We need the main housing of a servo motor, with its mounting flange; 1,200 a year. Stations count rearward from the flange face.

- Gear unit: four M8 screws at 45° on a 175 mm circle, in sleeves 10 mm across and 14 long. Washers need 20 mm seats and must not load the sleeves.
- Front end shield: its rim, 152.9 mm across, enters from the front and rests at 6.
- Steel stator: 122.2 mm (+0.05/-0.06) across, from 24 to 114. It must stay tight when warm against 15 N m. Six M4 bolts at radius 56 draw it and the end shield toward each other.
- Rear housing: joint at 128, spigot 121.93 mm across and 7.5 long. Four M6 screws, at radius 71.5 and 30° above and below the horizontal, reach 14.5 mm in.
- Dowels of 3 mm, 64.8 mm below the axis, at 6 and 128.

The motor has no fan. Stay within 180 mm of width and 90 mm below the axis.

The stator's heat leaves through this wall, so the barrel is aluminium: A356, gravity die cast with two side cores, tempered to T6, then turned from both ends, drilled, tapped and painted.

The bore is 122 H7. The 0.2 mm grip shrinks by 0.00116 mm a kelvin and lasts to 190 °C at nominal size. At the loosest limits it is 0.10 mm and ends near 106 °C, so a shoulder at 24, bored to 119, takes the bolts' clamping as well. It clears the bolts, which reach out to radius 58. The wall round the stator is 7 mm. The grip puts about 90 MPa in it at nominal size, and about 115 at the tightest limits, where the grip is 0.25 mm. As-cast A356 may yield at that; the T6 temper bears it.

The flange is 158 mm square and falls from 14.5 mm in the middle to 10 at its sides. Raised pads carry the washer seats 14.2 mm from the face, 0.2 above the sleeves' ends, so the screws clamp metal. The holes are 11 mm.

The rear screws need metal only near the joint, so their four bosses start on ramps between 80 and 96.

The part in build123d (millimetres):

```python
"""Barrel."""

import math
from functools import cache
from build123d import *

STOCK = 1.5  # left on the faces that are machined
DRAFT = 1.5
ROOT_ROUND = 3
DOWEL_D = 3
DOWEL_DEEP = 5
DOWEL_GRIP = 0.02
DOWEL_R = 64.8  # below the axis, in both ends of the barrel
PITCH = {3: 0.5, 4: 0.7, 5: 0.8, 6: 1, 16: 1.5, 20: 1.5, 25: 1.5}
LEAD_IN = 0.5
FLANGE_W, FLANGE_CORNERS_D = 158, 197
FLANGE_EDGE_T, FLANGE_MID_T = 10, 14.5
MOUNT_PCD, MOUNT_HOLE = 175, 11
PAD_D, PAD_T, SEAT_D, SEAT_T = 22, 17, 20, 14.2  # pads behind the holes; the washers' seats in them lie 0.2 above the sleeves' ends
RIM_D = 153
RIM_Z = 6
BARREL_D, BARREL_END_Z = 136, 128
BOSS_R, BOSS_ANGLES, BOSS_D = 71.5, (30, 150, 210, 330), 17
RAMP_Z, RAMP_END_Z = 80, 96
STEP_D = 119  # the stator's shoulder
STACK_Z = 24
STATOR_D = 122


def tan(degrees):
    return math.tan(math.radians(degrees))


def polar(radius, angle):
    return radius * math.cos(math.radians(angle)), radius * math.sin(math.radians(angle))


def ring_of(radius, angles):
    return [polar(radius, angle) for angle in angles]


def outline(points, plane=Plane.XY):
    """A closed outline through (x, y), or (x, y, radius) where the corner is rounded."""
    with BuildSketch(plane) as sketch:
        Polygon(*[p[:2] for p in points], align=None)
        for radius in {p[2] for p in points if len(p) > 2}:
            corners = [p[:2] for p in points if p[2:] == (radius,)]
            fillet([v for v in sketch.vertices() if any(math.dist((v.X, v.Y), c) < 1e-4 for c in corners)], radius)
    return sketch.sketch


def section(points):
    """Half a section in radius and z, to be revolved."""
    return outline(points, Plane.XZ)


def tangents(a, a_d, b, b_d):
    """The corners of the web between two circles."""
    way = math.degrees(math.atan2(b[1] - a[1], b[0] - a[0]))
    lean = math.degrees(math.acos((a_d - b_d) / 2 / math.dist(a, b)))
    rims = ((a, a_d, -1), (b, b_d, -1), (b, b_d, 1), (a, a_d, 1))
    return [(p[0] + polar(d / 2, way + side * lean)[0], p[1] + polar(d / 2, way + side * lean)[1]) for p, d, side in rims]


def drill_depth(m, thread):
    return thread + 3.5 * PITCH[m]


def holes(places, z, d, deep, way=-1, tap=False):
    """Blind or through holes from the face at z; a tapped one is drilled on past its thread."""
    core = d - PITCH[d] if tap else d
    end = drill_depth(d, deep) if tap else deep
    steps = [(d / 2, deep), (core / 2, deep)] if tap else []
    points = [(0, 0), (d / 2, 0), *steps, (core / 2, end), (0, end + core / 2 / tan(59))]
    with BuildPart() as drill:
        revolve(section([(r, way * depth) for r, depth in points]), Axis.Z)
    return [Pos(x, y, z) * drill.part for x, y in places]


def bores(places, d, z0, z1):
    return [Solid.make_cylinder(d / 2, z1 - z0, Plane((x, y, z0))) for x, y in places]


MOUNT_HOLES = ring_of(MOUNT_PCD / 2, (45, 135, 225, 315))
BOSSES = ring_of(BOSS_R, BOSS_ANGLES)
DOWEL = (0, -DOWEL_R)
THREAD = {"cup": 13.5, "brake": 12, "bearing": 15.5, "boss": 16.5, "clamp": 5.5, "lid": 12.5, "post": 7.5, "shaft": 12.5}  # depths
BARREL_FRONT_BORE = [(RIM_D / 2 + 0.3, 0), (RIM_D / 2, 0.3), (RIM_D / 2, RIM_Z), (STEP_D / 2 + LEAD_IN, RIM_Z), (STEP_D / 2, RIM_Z + LEAD_IN)]
BARREL_BORE = [(STATOR_D / 2 + 0.6, BARREL_END_Z), (STATOR_D / 2, BARREL_END_Z - 1.6), (STATOR_D / 2, STACK_Z), (STEP_D / 2, STACK_Z)]
CORE_ROOT_R = STATOR_D / 2 - 1.2
CORE_TIP_R = CORE_ROOT_R - (BARREL_END_Z - RIM_Z + 2 * STOCK) * tan(DRAFT)


def ribbed(d, rib_d, z):
    """A round section with the four screw ribs, whose flanks run in along x."""
    with BuildSketch(Plane.XY.offset(z)) as sketch:
        Circle(d / 2)
        for x, y in BOSSES:
            with Locations((x, y)):
                Circle(rib_d / 2)
            Polygon(*tangents((x / 2, y), rib_d + 5, (x, y), rib_d), align=None)
        offset(amount=ROOT_ROUND)
        offset(amount=-ROOT_ROUND)
    return sketch.sketch


def flange_back(thickness, slope):
    """All that lies ahead of a face that falls away from the middle toward both sides."""
    far = 2 * FLANGE_W
    with BuildPart() as ahead:
        extrude(section([(-far, thickness - far * slope), (0, thickness), (far, thickness - far * slope), (far, -far), (-far, -far)]), amount=far, both=True)
    return ahead.part


FLANGE_SLOPE = (FLANGE_MID_T - FLANGE_EDGE_T) / (FLANGE_W / 2)


@cache
def barrel_casting():
    """Two side cores form the barrel's outside and the back of the flange."""
    end = BARREL_END_Z + STOCK
    with BuildPart() as flange:
        with BuildSketch(Plane.XY.offset(FLANGE_MID_T + 0.5)) as square:
            Rectangle(FLANGE_W, FLANGE_W)
            Circle(FLANGE_CORNERS_D / 2, mode=Mode.INTERSECT)
            fillet(square.vertices(), 5)
        extrude(amount=-FLANGE_MID_T - 0.5 - STOCK, taper=DRAFT)
        add(flange_back(FLANGE_MID_T, FLANGE_SLOPE), mode=Mode.INTERSECT)
    with BuildPart() as pads:
        with BuildSketch(Plane.XY.offset(FLANGE_EDGE_T - 1)):
            for x, y in MOUNT_HOLES:
                with Locations((x, y)):
                    Circle(PAD_D / 2 - 0.4)
                with Locations((0, y)):
                    Circle(PAD_D / 2 + 2)
                Polygon(*tangents((0, y), PAD_D + 4, (x, y), PAD_D - 0.8), align=None)
        extrude(amount=PAD_T)
        add(flange_back(PAD_T, tan(DRAFT)), mode=Mode.INTERSECT)
    with BuildPart() as bosses:
        extrude(ribbed(BARREL_D, BOSS_D, RAMP_Z - 2), amount=end - RAMP_Z + 2)
        crest, rise = BOSS_R + BOSS_D / 2, (BOSS_R + BOSS_D / 2 - BARREL_D / 2) / (RAMP_END_Z - RAMP_Z)
        revolve(section([(BARREL_D / 2 - 2 * rise, RAMP_Z - 2), (crest + 2 * rise, RAMP_END_Z + 2), (crest + 5, RAMP_Z - 2)]), Axis.Z, mode=Mode.SUBTRACT)
    with BuildPart() as casting:
        revolve(section([(0, RIM_Z), (BARREL_D / 2 + 6, RIM_Z), (BARREL_D / 2 + 6, FLANGE_EDGE_T), (BARREL_D / 2, FLANGE_MID_T + 0.5, 6), (BARREL_D / 2, RAMP_END_Z), (0, RAMP_END_Z)]), Axis.Z)
        add([flange.part, pads.part, bosses.part])
        revolve(section([(0, -STOCK), (RIM_D / 2 - STOCK, -STOCK), (RIM_D / 2 - STOCK - 0.3, RIM_Z - STOCK, 2), (CORE_TIP_R, RIM_Z - STOCK),
                         (CORE_ROOT_R, end), (0, end)]), Axis.Z, mode=Mode.SUBTRACT)
    return casting.part


far = FLANGE_W
with BuildPart() as barrel:
    add(barrel_casting())
    revolve(section([(0, -far), (far, -far), (far, 0), *BARREL_FRONT_BORE, *BARREL_BORE[::-1], (far, BARREL_END_Z), (far, 2 * far), (0, 2 * far)]), Axis.Z, mode=Mode.SUBTRACT)
    add(bores(MOUNT_HOLES, MOUNT_HOLE, 0, PAD_T), mode=Mode.SUBTRACT)
    add(bores(MOUNT_HOLES, SEAT_D, SEAT_T, PAD_T + 1), mode=Mode.SUBTRACT)
    add(holes(BOSSES, BARREL_END_Z, 6, THREAD["boss"], tap=True), mode=Mode.SUBTRACT)
    add(holes([DOWEL], RIM_Z, DOWEL_D - DOWEL_GRIP, DOWEL_DEEP, way=1) + holes([DOWEL], BARREL_END_Z, DOWEL_D - DOWEL_GRIP, DOWEL_DEEP), mode=Mode.SUBTRACT)

result = barrel.part
```
